- Sheet for a servo motor's rotor core: two packs of 40 sheets, each 20 mm long. Datum: motor axis.
- Shaft: seat Ø12.04, with one keyway 2 wide whose floor is 5.3 from the axis.
- Each pack carries ten magnets, 6 wide and 2.2 thick, flat underneath, glued on at 36° pitch. Over the magnets the rotor is Ø24.9.
- The magnets of one pack must stand 3° round from the other's, to cancel cogging.
- Magnets must find their places without a jig.
- Gap field about 0.9 T; 3,000 rpm; low inertia is welcome.
- One set of tooling only.
- 800,000 a year.

One die has to give two magnet positions. The tab in the bore stands 1.5° off a pole, so a pack that is turned over sits 3° round from the other in the same keyway. The tab is 1.96 wide and clears the keyway's floor by 0.1 mm.

The sheet is stamped from 0.5 mm M400-50A. Ten flats lie 10.25 mm from the axis, which puts the magnets' crowns on Ø24.9. Nibs 0.5 high between them leave 0.04 mm on each side of a magnet and space it for gluing. The Ø12 bore presses on the shaft with 0.04 mm.

Ten Ø1.6 holes take about 6 g out of the core. They lie under the pole centres, where the flux parts to both sides, so they disturb it little.

CAD program (build123d, mm):

```python
"""Rotor lamination. The tab in the bore stands half the skew off a pole: in the shaft's keyway, the pack that is turned over is offset by the whole skew."""

import math
from build123d import *

sheet_t = 0.5
poles = 10
skew = 3
core_flat = 10.25
core_bore = 12
keyway_w = 2
keyway_floor = 5.3
tab_play = 0.02
magnet_w = 6
magnet_play = 0.04
nib_h = 0.5
light_hole_d, light_circle = 1.6, 15.2


def polar(radius, angle):
    return radius * math.cos(math.radians(angle)), radius * math.sin(math.radians(angle))


def outline(points, plane=Plane.XY):
    """A face through the points; a third number rounds that corner."""
    with BuildSketch() as shape:
        Polygon(*[p[:2] for p in points], align=None)
        for x, y, radius in (p for p in points if len(p) > 2):
            fillet(shape.vertices().sort_by_distance((x, y, 0))[0], radius)
    face = shape.sketch.face()
    return plane * (face if face.normal_at().Z > 0 else -face)


def turned(point, angle):
    x, y = polar(1, angle)
    return point[0] * x - point[1] * y, point[0] * y + point[1] * x


pole_angles = [360 / poles * k - skew / 2 for k in range(poles)]
tab_x, tab_y = keyway_floor + 0.1, keyway_w / 2 - tab_play


def core_points():
    """Ten flats for the magnets, with a nib between each two."""
    y = magnet_w / 2 + magnet_play
    return [turned(point, angle) for angle in pole_angles for point in ((core_flat + nib_h, -y), (core_flat, -y), (core_flat, y), (core_flat + nib_h, y))]


with BuildPart() as lamination:
    with BuildSketch():
        add(outline(core_points()))
        Circle(core_bore / 2, mode=Mode.SUBTRACT)
        with Locations((tab_x, 0)):
            Rectangle(1, 2 * tab_y, align=(Align.MIN, Align.CENTER))
        with PolarLocations(light_circle / 2, poles, pole_angles[0]):
            Circle(light_hole_d / 2, mode=Mode.SUBTRACT)
    extrude(amount=sheet_t)

result = lamination.part
```
